This part ends a sliding door's opening travel and limits the swivel of its roller carriage. Measure from the carriage's pivot and from the upper face of the steel arm that holds the part.

The arm is about 25 mm wide where the part can sit and runs rearward and outboard at 42° to the track. The part must be permanently fast on its upper face.

A rubber buffer meets the part 41.6 mm rearward of the pivot, between 6 and 23 mm inboard, and 3 to 10 mm below the arm's upper face. It pushes forward, along the track, with 600 N.

A corner of the carriage's web, which reaches from below the arm's upper face to 4 mm above it, travels on a 24 mm radius round the pivot. It must pass freely from 23° to 53° off the inboard direction, toward the rear, and be stopped within 5° after that. The load roller's edge follows that corner on a 33 mm radius. Other carriage parts pass 6.5 mm above the arm's face. Road water and salt; 30,000 a year.

The buffer is below the arm's face and beyond its edge, so a flat finger reaches out over the edge and its end bends down as a lug. I blank and bend it from 5 mm S355 of cold-forming quality, which also takes a weld to the arm. Five millimetres fits under the carriage parts that pass above.

The lug is 13 mm wide and 14 mm deep, square to the track. The push acts 9 mm below the plate's mid-plane, so the root sees 600 × 9 / (13 × 5² / 6) = 100 MPa. The neck beside it will see more and needs a test.

The inside bend radius is 4 mm. Next to the lug the straight edge dips 3.2 mm in a shallow scoop, which frees the end of the bend without a sharp notch. The opposite edge has a shoulder that catches the carriage's web about 57° off the inboard line. The heel's corners are rounded, so one weld bead can run round them.

The part in CadQuery (millimetres):

```python
"""Stop plate. Flat as far as the scoop; beyond it, the edge is bent down as the lug.

The origin is the heel's corner before rounding, on the arm's upper face; x runs inboard, y rearward and z up.
The carriage's pivot is at x = 31.1, y = -35.6.
"""

import cadquery as cq

STOP_T, STOP_BEND_R, STOP_CORNER_R = 5, 4, 2  # stop plate
STOP_L = 52
STOP_W = 17
HEEL = [(0, 0, 5), (0, -14, 12), (14.5, -21.5, 14)]  # corners: x, y, radius
WAIST, TIP = (25, -STOP_W, 6), (STOP_L, -5.5, 4)
SHOULDER = [(43.1, -STOP_W, 3), (46.5, -8.8, 6)]  # the carriage swivels up against it
LUG_W, LUG_H = 13, 14  # the lug that meets the sill's buffer, mostly
LUG_Y = -3  # its bend begins here, and the bend's radius sets its face a little further out
SCOOP_L, SCOOP_DEPTH = 6.5, 3.2  # the edge slopes in to where the lug's bend begins
LUG_FACE, SCOOP_X = LUG_Y + STOP_BEND_R + STOP_T, STOP_L - LUG_W - STOP_CORNER_R


def rounded(corners):
    """A sketch from corners (x, y) or (x, y, radius)."""
    points = [c[:2] for c in corners]
    sketch = cq.Sketch().polygon([*points, points[0]])
    for x, y, *radius in corners:
        if radius:
            sketch = sketch.reset().vertices(cq.NearestToPointSelector((x, y, 0))).fillet(radius[0])
    return sketch.reset()


def stop_corners(lug):
    """The stop plate's flat outline, with so much of the lug laid out, and a shallow scoop beside the lug."""
    x = STOP_L - LUG_W
    end = [(STOP_L, LUG_Y + lug), (x, LUG_Y + lug)]
    scoop = [(x, -SCOOP_DEPTH), (x - SCOOP_L / 2, -SCOOP_DEPTH), (x - SCOOP_L, 0)]
    return [*HEEL, WAIST, *SHOULDER, TIP, *[(*corner, STOP_CORNER_R) for corner in end + scoop]]


inside, foot = LUG_FACE - STOP_T, STOP_T - LUG_H
plan = (
    cq.Workplane("XY", origin=(0, 0, STOP_T))
    .placeSketch(rounded(stop_corners(LUG_H)))
    .extrude(-LUG_H)
)
bend = (
    cq.Workplane("YZ", origin=(SCOOP_X, 0, 0))
    .placeSketch(rounded([(-STOP_W, 0), (inside, 0, STOP_BEND_R), (inside, foot), (LUG_FACE, foot),
                          (LUG_FACE, STOP_T, STOP_BEND_R + STOP_T), (-STOP_W, STOP_T)]))
    .extrude(STOP_L - SCOOP_X)
)
plate = (
    cq.Workplane("XY")
    .box(SCOOP_X, 2 * STOP_L, STOP_T, centered=(False, True, False))
    .union(bend)
    .intersect(plan)
    .edges("|Y").edges("<Z").fillet(STOP_CORNER_R)
)

result = plate
```
